To tension a robot's track belt, the front axle moves 6 mm forward and 18 mm back, and this part holds and locates the axle's outer bearing, 50 x 65 x 7 mm, while it slides. From the axle's centre at its zero setting, a fixed bracket lies behind it from 44.75 to 96.75 mm, with a straight groove 24 mm wide and 4 mm deep; two M6 clamp bolts pass 71.75 mm behind the centre and 43 mm above and below it, and the wheel begins 11 mm outside the bearing's outer face. A landing on the wheel can push the bearing upward with 1,350 N, gravel and dust get in, and twenty are needed a year.

The bearing's seat has to stand square to the sliding face, so I mill the block from 6061, bore it from the top and cut the tongue on its back.

The plate is 10 mm thick. The seat is 7 mm deep and 0.02 mm under the bearing's size for a press fit, with a 3 mm shoulder behind it. A 74 mm boss leaves 4.5 mm round the bearing. Behind it a neck 44 mm wide takes the landing: 1,350 N at 65 mm bends it with 88 N m, which is 27 MPa, so the bearing and the bolts set the size.

The tongue is 23.92 mm wide for the 24 mm groove and 3.5 mm high, so the flat faces meet before it touches the groove's floor. It is 45 mm long, and with the axle fully forward 28 mm of it still lie in the bracket. A crosshead 100 mm high brings the clamp bolts past the boss.

CAD program (CadQuery, mm):

```python
"""Tension block. The origin lies on the axle's centre line, in the sliding face; x points forward, y upward and z outward, to the wheel."""

import math
import cadquery as cq

CLEAR = {2: 2.4, 2.5: 2.9, 3: 3.4, 4: 4.5, 5: 5.5, 6: 6.6}
LEAD = 0.5  # lead-in on seats and shaft ends
SLIP = 0.04  # off each side of the tongue, which slides in its groove
PRESS = 0.02  # off the seat of a bearing or dowel
BELT_PITCH, BELT_TEETH, WHEEL_TEETH = 25, 63, 20
AXLE_X = (BELT_TEETH - WHEEL_TEETH) * BELT_PITCH / 4
FRONT_BEARING = (50, 55, 65, 7)
BOX_FRONT = 172
SLACKEN = 18
BLOCK_T, BLOCK_D, BLOCK_BORE, BLOCK_NECK, BLOCK_R = 10, 74, 61, 44, 8
TONGUE_L = 45
TONGUE_W = 24
TONGUE_H = 3.5
CLAMP_Y, CLAMP_EDGE = 43, 7  # from the axle's height to the bolts, and from the bolts to the crosshead's edges
CLAMP_X = BOX_FRONT + SLACKEN + CLAMP_EDGE
BRACKET_H = 2 * (CLAMP_Y + CLAMP_EDGE)


def bearing_seat(bearing, thickness, bore):
    """What is bored away for a bearing that goes in from above: seat, lead-in and the hole through its shoulder."""
    seat, floor = (bearing[2] - PRESS) / 2, thickness - bearing[3]
    points = [(0, 0), (bore / 2, 0), (bore / 2, floor), (seat, floor), (seat, thickness - LEAD), (seat + LEAD, thickness), (0, thickness)]
    return cq.Workplane("XZ").polyline(points).close().revolve(360, (0, 0, 0), (0, 1, 0))


BLOCK_TAIL = AXLE_X - CLAMP_X + CLAMP_EDGE
CLAMP_BOLTS = [(CLAMP_X - AXLE_X, side * CLAMP_Y) for side in (-1, 1)]


def tension_block(hole):
    neck = cq.Workplane("XY").center(-BLOCK_TAIL / 2, 0).rect(BLOCK_TAIL, BLOCK_NECK).extrude(BLOCK_T)
    crosshead = cq.Workplane("XY").center(CLAMP_X - AXLE_X, 0).rect(2 * CLAMP_EDGE, BRACKET_H).extrude(BLOCK_T)
    tongue = (
        cq.Workplane("XY")
        .center(TONGUE_L / 2 - BLOCK_TAIL, 0)
        .rect(TONGUE_L, TONGUE_W - 2 * SLIP)
        .extrude(-TONGUE_H)
        .edges("|Z")
        .fillet(1)
    )
    return (
        cq.Workplane("XY")
        .circle(BLOCK_D / 2)
        .extrude(BLOCK_T)
        .union(neck)
        .union(crosshead)
        .edges("|Z")
        .filter(lambda e: math.isclose(abs(e.Center().y), BLOCK_NECK / 2, abs_tol=1e-4) and e.Center().x > CLAMP_X - AXLE_X)
        .fillet(BLOCK_R)
        .union(tongue)
        .cut(bearing_seat(FRONT_BEARING, BLOCK_T, BLOCK_BORE))
        .faces(">Z")
        .workplane(origin=(0, 0, 0))
        .pushPoints(CLAMP_BOLTS)
        .hole(hole)
    )


result = tension_block(CLEAR[6])
```
